On a manual 96-channel pipetting workstation, a hand lever pulls the head down onto its tips by swinging a roller under this fixed catch, which stands between two trays. Measure y rearward from the head's centre and z up from the base plate. The bronze roller, 12 mm in diameter, comes down at y 29 and then bears upward at z 111.8, anywhere from y 37 to 47, with up to 500 N. It arrives from either side, and its tread reaches 2 mm past the catch's mid-plane. The base has 3.4 mm holes on that plane at y 86, 98 and 150. Passing tips, trays and head leave room behind y 36, below z 122 and 5 mm each side of the mid-plane. 300 are needed a year.

The roller's pressure picks the material. On a 6 mm plate its tread finds 5 mm of width, and 500 N there gives about 510 MPa. 6061-T6 starts to yield under a line contact near 470 MPa, so I use 7075-T6.

The outline is milled from 6 mm plate, which leaves 2 mm to the room limit on each side. The nose starts at y 37, behind the descending roller, and is 9.2 mm deep between the contact level and the top at z 121. With the load at its tip, bending reaches about 100 MPa where the nose begins to deepen. From there it widens into a sloping web on an 80 mm foot.

The load lies ahead of the foot and tries to lift its front edge. Two of the three M3 screws therefore sit near the front; the first takes about 480 N. Their threads are 11 mm deep.

The model, in OpenSCAD:

```openscad
// Centre hook.

$fn = 96;

NEST_DEPTH = 2.5;
RACK_H = 58;
COLLAR_H = 9.5;
FOOT_H = 15;
BASE_T = 10;
BASE_Z = FOOT_H + BASE_T;
TRAY_T = 8;
RAIL_H = 9;
TRAY_Z = BASE_Z + RAIL_H;
NEST_Z = TRAY_Z + TRAY_T - NEST_DEPTH;
CENTRE_T = 6;
CENTRE_HOLES = [86, 98, 150];
HOOK_Y = 37;
PUMP_Z = 176;
TIP_Z = -6;
ROLLER_D = 12;
LOAD_Z = 78;
LOAD_ANGLE = 12;
LEG_L = 63.5;
LEG_ANGLE = 6.5;
SEATED = PUMP_Z + TIP_Z - (NEST_Z + RACK_H + COLLAR_H);  // descent at which the tips are home
HOOK_Z = PUMP_Z - SEATED + LOAD_Z - LEG_L * cos(LEG_ANGLE + LOAD_ANGLE) + ROLLER_D / 2;
PITCH = 0.5;  // M3
eps = 0.01;

hook = HOOK_Z - BASE_Z;
top = 121;

function xy(p) = [p[0], p[1]];
function unit(v) = v / norm(v);

// Points of the arc of radius r that rounds corner p between its neighbours.
function arc(before, p, after, r) =
    let (
        a = unit(before - p),
        b = unit(after - p),
        half = acos(a * b) / 2,
        centre = p + unit(a + b) * r / sin(half),
        from = p + a * r / tan(half) - centre,
        to = p + b * r / tan(half) - centre,
        start = atan2(from[1], from[0]),
        turn = atan2(to[1], to[0]) - start,
        sweep = turn - 360 * round(turn / 360),
        n = ceil($fn * abs(sweep) / 360)
    )
    [for (i = [0 : n]) centre + r * [cos(start + sweep * i / n), sin(start + sweep * i / n)]];

// A polygon; a third number rounds that corner.
module outline(corners) {
    n = len(corners);
    polygon([
        for (i = [0 : n - 1])
            let (c = corners[i])
            each len(c) == 3
                ? arc(xy(corners[(i + n - 1) % n]), xy(c), xy(corners[(i + 1) % n]), c[2])
                : [c]
    ]);
}

// A tapped hole, upwards from z = 0, with its core drilled two pitches deeper.
module tap(d, depth) {
    translate([0, 0, -eps]) {
        cylinder(d = d, h = depth + eps);
        cylinder(d = d - PITCH, h = depth + 2 * PITCH + eps);
    }
}

difference() {
    rotate([90, 0, 90])
        linear_extrude(CENTRE_T, center = true)
            outline([
                [80, 0], [160, 0], [160, 20, 10], [104, top, 10],
                [HOOK_Y, top, 3], [HOOK_Y, hook, 1], [58, hook, 8], [80, 88, 20]
            ]);
    for (y = CENTRE_HOLES)
        translate([0, y, 0])
            tap(3, 11);
}
```
